Please design the floor of a bench chiller's case. Datum: middle of the case's front edge, x right, y back.

The case is 254 deep. Its side walls are 193 apart inside and turn inward below, with a 1.5 inner radius, to x ±83. The floor lies on these returns, which have M3 clearance holes at x ±89, y 8, 51, 146 and 216.

On the floor stand:
- an air duct, its foot 127 wide, M3 threads at x −59.5, y 65 and 119
- an air inlet panel, M3 threads at x 78.5, same y
- the rear panel, M3 threads at x ±40, y 243
- a pump, held by M3 screws from above at x −78 and −54, y 167 and 231.

They weigh about 5 kg; allow four times that when the case is lifted. Water may drip at (28, 112), (−28, 200), (40, 212) and (78, 212) and must run out. We build 2,000 a year.

A flat plate is enough, because the returns carry it along both sides. I laser-cut it from 2 mm 5052 aluminium, 189.5 × 253.5 mm, so that it lies between the walls' bend radii with 0.25 mm to spare on each side.

The worst load is the duct's foot: about 100 N, 23.5 mm inside the return's edge. That is 2.35 N·m on a strip 127 mm wide less two screw holes, about 30 MPa, far below yield.

The screws that hold the floor to the returns, and the pump's from above, need threads in the floor. Two millimetres would hold only four turns of M3, so twelve 4.2 mm holes take clinch nuts: eight for the case and four for the pump. Six 3.4 mm holes pass the screws that go up into duct, inlet panel and rear panel. A 5 mm hole lies under each of the four drip points.

The part in build123d (millimetres):

```python
"""Base."""

from build123d import *

UP, DOWN, LEFT, RIGHT, FRONT, BACK = (0, 0, 1), (0, 0, -1), (-1, 0, 0), (1, 0, 0), (0, -1, 0), (0, 1, 0)
BOTH = (-1, 1)
T, BEND_R = 1.5, 1.5
BEND = T + BEND_R
M3_CLEAR = 3.4
M3_CLINCH = 4.2
STANDOFF_H = 8
HALF_W, DEPTH, BOTTOM, TOP = 98, 254, 4, 338
BASE_T = 2
REAR_PLAY = 0.4
DRAIN_D, DRAINS = 5, [(28, 112), (-28, 200), (40, 212), (78, 212)]  # under cold plate, tank and ports
BASE_Z = BOTTOM + T
FLOOR = BASE_Z + BASE_T
UPPER_ROW, REAR_ROW, UNDER_ROW = 301, 243, 89
PCB = 1.6
FAN_Y = 92
MID_Z = 156
FAN_T = 38
PLENUM = 17
EAR_L = 53
EAR_Z = 90
DOOR_Y = 98
THUMB_Z = 291
FILTER_T = 8
MODULE_T = 4
MODULE_PITCH = 47
MODULE_ROWS = 5
SINK_L = 120
SINK_H = 248
SINK_T = 7.5
FIN_H = 47
FIN_L = SINK_L
PLATE_T = 12
SENSOR_X = -42
SINK_END = -SINK_L / 2
WEB_X = SINK_END - PLENUM
SINK_FACE = PLATE_T / 2 + MODULE_T
CORE_X, CORE_Z = HALF_W - FILTER_T - T - FIN_L / 2, MID_Z + 6
SHROUD_HALF = SINK_FACE + SINK_T + FIN_H + 0.5
FOOT_W = 70
MODULE_ZS = [(k - (MODULE_ROWS - 1) / 2) * MODULE_PITCH for k in range(MODULE_ROWS)]
TANK_X = -59
TANK_Y = 206
TANK_SCREWS = (39, 48)
PUMP_X = -66
PUMP_Y = 199
PUMP_HOLES = (24, 64)
PUMP_PAD = 3
PUMP_FLANGE = 3
SOCKET_Y = 227
MAINS_Z = 92
INLET_PITCH = 40
BOARD_HOLES = (100, 70)
BOARD_X = 22
CONTROL_Z = 232
POWER_Z = 135
MAIN_HOLES = (28, 110)
AUX_HOLES = (36, 70)
PARTITION_X = 30
TRAY_SCREW_Z = 280.5
TRAY_PLAY = 0.15
CLIP_T = 0.75


def at(point, z_dir=UP, x_dir=None):
    return Plane(origin=point, x_dir=x_dir or (BACK if z_dir[0] else RIGHT), z_dir=z_dir).location


def side(y, z, s=1):
    return at((s * HALF_W, y, z), (s, 0, 0))


def corners(w, h):
    return [Pos(a * w / 2, b * h / 2) for a in BOTH for b in BOTH]


def behind(places, depth):
    """The same axes seen from the far side, depth further in."""
    return [p * Pos(0, 0, -depth) * Rot(180, 0, 0) for p in places]


def within(frame, places):
    return [frame.inverse() * p for p in places]


CORE = Pos(CORE_X, FAN_Y, CORE_Z)
SINKS = [CORE * at((0, s * SINK_FACE, 0), (0, s, 0)) for s in BOTH]
FAN_X = CORE_X + WEB_X - T
FAN_TRAY = at((FAN_X - FAN_T, FAN_Y, MID_Z), LEFT)
BASE = Pos(0, 0, BASE_Z)
TANK = Pos(TANK_X, TANK_Y, TOP - T)
PUMP = Pos(PUMP_X, PUMP_Y, FLOOR + PUMP_PAD)
THUMB = side(DOOR_Y, THUMB_Z)
INLET = side(SOCKET_Y, MAINS_Z)
CONTROL, POWER = (at((BOARD_X, FAN_Y - SHROUD_HALF - STANDOFF_H, z), FRONT) for z in (CONTROL_Z, POWER_Z))
MAIN = at((64, DEPTH - T, 255), FRONT)
AUX = at((PARTITION_X + T, 206, 146), RIGHT, DOWN)
SENSOR_SEATS = [CORE * Pos(SENSOR_X, s * (SINK_FACE + SINK_T / 2), SINK_H / 2) for s in BOTH]
SINK_EDGE_HOLES = [at((FIN_L / 2, z, SINK_T / 2), RIGHT) for z in MODULE_ZS[::2]] + [at((SINK_END, CORE_Z - MID_Z, SINK_T / 2), LEFT)] + [
    at((SENSOR_X, s * SINK_H / 2, SINK_T / 2), (0, s, 0)) for s in BOTH]
LEAD_CLIP, CORE_POST = (s * SINK_EDGE_HOLES[3] for s in SINKS)
INLET_EARS = [INLET * Pos(0, s * INLET_PITCH / 2) for s in BOTH]
FLUSH = {"bezel": [side(y, z, s) for s in BOTH for y, z in ((12, 125), (44, UPPER_ROW))] + [at((0, 70, TOP), UP, BACK)],
         "rear": [side(REAR_ROW, z, s) for s in BOTH for z in (62, UPPER_ROW)] + [at((0, REAR_ROW, TOP))],
         "tank": [TANK * Pos(0, 0, T) * p for p in corners(*TANK_SCREWS)],
         "stay": [side(135, UPPER_ROW)],
         "shroud": [CORE_POST * Pos(0, 0, PLENUM + T)]}
PAN = {"cover": [at((s * UNDER_ROW, y, BOTTOM), DOWN) for s in BOTH for y in (8, 51, 146, 216)],
       "shroud": [at((CORE_X + WEB_X - 11, FAN_Y + s * (FOOT_W / 2 - 8), BASE_Z), DOWN) for s in BOTH],
       "inlet plate": [at((CORE_X + FIN_L / 2 - 10, FAN_Y + s * (FOOT_W / 2 - 8), BASE_Z), DOWN) for s in BOTH],
       "rear": [at((s * 40, REAR_ROW, BASE_Z), DOWN) for s in BOTH],
       "boards": [b * Pos(0, 0, PCB) * p for b in (CONTROL, POWER) for p in corners(*BOARD_HOLES)],
       "fan tray": [FAN_TRAY * at((-SHROUD_HALF - 2 * T, s * EAR_Z, 5 - EAR_L), LEFT) for s in BOTH],
       "partition": [at((PARTITION_X - 9, DEPTH, z), BACK) for z in (90, 200, 310)],
       "main supply": behind([MAIN * p for p in corners(*MAIN_HOLES)], T),
       "auxiliary supply": behind([AUX * p for p in corners(*AUX_HOLES)], T),
       "sensors": [p * Pos(0, 0, 1) for p in SENSOR_SEATS],
       "lead clip": [LEAD_CLIP * Pos(0, 0, 2 * CLIP_T)],
       "wire tray": [at((x, FAN_Y + s * (SHROUD_HALF + 2 * T + TRAY_PLAY), TRAY_SCREW_Z), (0, s, 0)) for x, s in ((-39, -1), (64, -1), (-39, 1))]}
PUMP_SCREWS = [PUMP * Pos(0, 0, PUMP_FLANGE) * p for p in corners(*PUMP_HOLES)]
NUTS = {"Base": behind(PAN["cover"], T + BASE_T) + behind(PUMP_SCREWS, PUMP_FLANGE + PUMP_PAD + BASE_T),
        "Shroud": behind(PAN["shroud"], T + BASE_T) + behind(PAN["fan tray"], 2 * T) + behind(PAN["wire tray"], 2 * T + TRAY_PLAY),
        "Inlet plate": behind(PAN["inlet plate"], T + BASE_T) + behind([THUMB], FILTER_T + T),
        "Partition": behind(PAN["partition"], 2 * T),
        "Rear panel": behind(PAN["rear"], T + BASE_T + REAR_PLAY) + behind(FLUSH["rear"], 2 * T + REAR_PLAY),
        "Tank bracket": behind(FLUSH["tank"], 2 * T),
        "Cover side": behind(INLET_EARS, T)}


def slab(w, h, r, thickness):
    with BuildPart() as part:
        with BuildSketch():
            RectangleRounded(w, h, r)
        extrude(amount=thickness)
    return part.part


with BuildPart() as part:
    add(Pos(0, DEPTH / 2) * slab(2 * (HALF_W - BEND) - 0.5, DEPTH - 0.5, 2, BASE_T))
    with Locations(*within(BASE, NUTS["Base"])):
        Hole(M3_CLINCH / 2, BASE_T)
    with Locations(*within(BASE, PAN["shroud"] + PAN["inlet plate"] + PAN["rear"])):
        Hole(M3_CLEAR / 2, BASE_T)
    with Locations(*DRAINS):
        Hole(DRAIN_D / 2)

result = part.part
```
